Two of these extend the frame of a carton gripper, one at each end, so 400 a year. Distances run outward from the gripper's turning axis, heights from the frame's underside. The frame is a channel 250 mm wide that ends at 360; each side has M8 threads at 255, 300 and 345, both 13 and 48 up.

One end carries a clamp cylinder below on four M10 screws (400 and 465, 68 either side of the middle) and a valve block above on two M5 (435, 42 either side). The other carries the fixed jaw on four M10, 18 and 54 either side of the middle, at 249, 304 or 379 to suit the carton. Clamping pushes the jaws apart with 1,560 N, 228 mm below the datum. Each jaw also bears half the carton, which weighs up to 155 kg and is lifted at 0.3 g at most; the cylinder's jaw face comes in to 220. The robot's arm swings over: at a radius of 390 it leaves 69 mm of height, at 500 only 34.

Both ends need the same hold on the frame, so one bracket has both sets of holes, and the shop makes and stocks a single part. It is a U of 8 mm S235, laser-cut and folded twice, 250 mm long. Its sides lie outside the channel, with six 9 mm holes each, and its floor carries the jaw or the cylinder. It is 251 ± 0.5 mm wide inside, because 250, just the channel's width, would leave nothing for paint and the folds' tolerance. That gives each side a nominal gap of 0.5 mm, and the M8 screws draw the sides in.

Clamping bends it with 1,560 N x 0.228 m = 356 N m. At the cylinder's first screws, 400 mm out, half the carton adds 155 kg x 9.81 x 1.3 / 2 = 990 N on a lever of 0.18 m, or 178 N m the same way: 534 N m in all. There the two sides are 77 mm deep; alone they have 2 x 8 x 77² / 6 = 15,800 mm³, so the stress in them is about 34 MPa. The 8 mm floor also has room for ten turns of M5 thread for the valve screws.

From 370 outward the sides slope down to 30 mm at the end. At full height, their outer corners would hit the arm above. The 10 mm inside radius is gentle enough for this plate.

CAD program (CadQuery, mm):

```python
"""End bracket."""

import cadquery as cq

SIDES = (-1, 1)
CLEAR = {4: 4.5, 5: 5.5, 6: 6.6, 8: 9, 10: 11, 12: 13.5, 16: 17.5, 20: 22}  # ISO 273 medium
POST_LONG = 52
FRAME_SIZE = (720, 250, 70)
FRAME_HALF = FRAME_SIZE[1] / 2
END_X, END_UNDER, END_TOP, END_PLATE = (235, 370, 485), -256, -163, 8
END_GAP = 0.5  # on each side of the frame, for paint and the folds' tolerance; the screws draw the sides in
END_SCREWS = [(x, z) for x in (255, 300, 345) for z in (-180, -215)]
FIXED_FACE = -225
FACING = 5
FIXED_THICK = 12
FIXED_BACK = FIXED_FACE - FACING - FIXED_THICK
HANGER_THICK = 20
HANGER_X = FIXED_BACK - POST_LONG - HANGER_THICK / 2
HANGER_SCREWS = [(HANGER_X, y) for y in (-54, -18, 18, 54)]
HANGER_ROWS = (55, 0, -75)  # for cartons of 390 to 490, 445 to 545 and 520 to 620
RAM_SCREWS = [(x, s * 68) for x in (400, 465) for s in SIDES]
VALVE_X = 435
VALVE_SCREWS = [(VALVE_X, s * 42) for s in SIDES]


def block(x, width, under, radius):
    """A block as long and as high as the bracket's inside or outside, with its lower long edges rounded."""
    return (
        cq.Workplane("XY", origin=(x, 0, under))
        .box(END_X[2] - END_X[0], width, END_TOP - under, centered=(False, True, False))
        .edges("|X and <Z")
        .fillet(radius)
    )


def floor_holes(points, d):
    return cq.Workplane("XY", origin=(0, 0, END_UNDER)).pushPoints(points).circle(d / 2).extrude(END_PLATE)


def make_end_bracket():
    """Either end of the frame: one carries the cylinder and the valves, the other the fixed jaw on its hanger.

    x runs outward from the turning axis; z = 0 lies 228 above the frame's underside.
    """
    (inner, knee, outer), half = END_X, FRAME_HALF + END_GAP + END_PLATE
    bend = 10

    channel = block(inner, 2 * half, END_UNDER, bend + END_PLATE).cut(
        block(inner, 2 * (half - END_PLATE), END_UNDER + END_PLATE, bend)
    )
    slope = (
        cq.Workplane("XZ")
        .polyline([(knee, END_TOP), (outer, END_UNDER + 30), (outer, END_TOP)])
        .close()
        .extrude(half, both=True)
    )
    side_holes = cq.Workplane("XZ").pushPoints(END_SCREWS).circle(CLEAR[8] / 2).extrude(half, both=True)
    hanger_holes = [(-x - row, y) for x, y in HANGER_SCREWS for row in HANGER_ROWS]

    return (
        channel.cut(slope)
        .cut(side_holes)
        .cut(floor_holes(RAM_SCREWS + hanger_holes, CLEAR[10]))
        .cut(floor_holes(VALVE_SCREWS, 5))
    )


result = make_end_bracket()
```
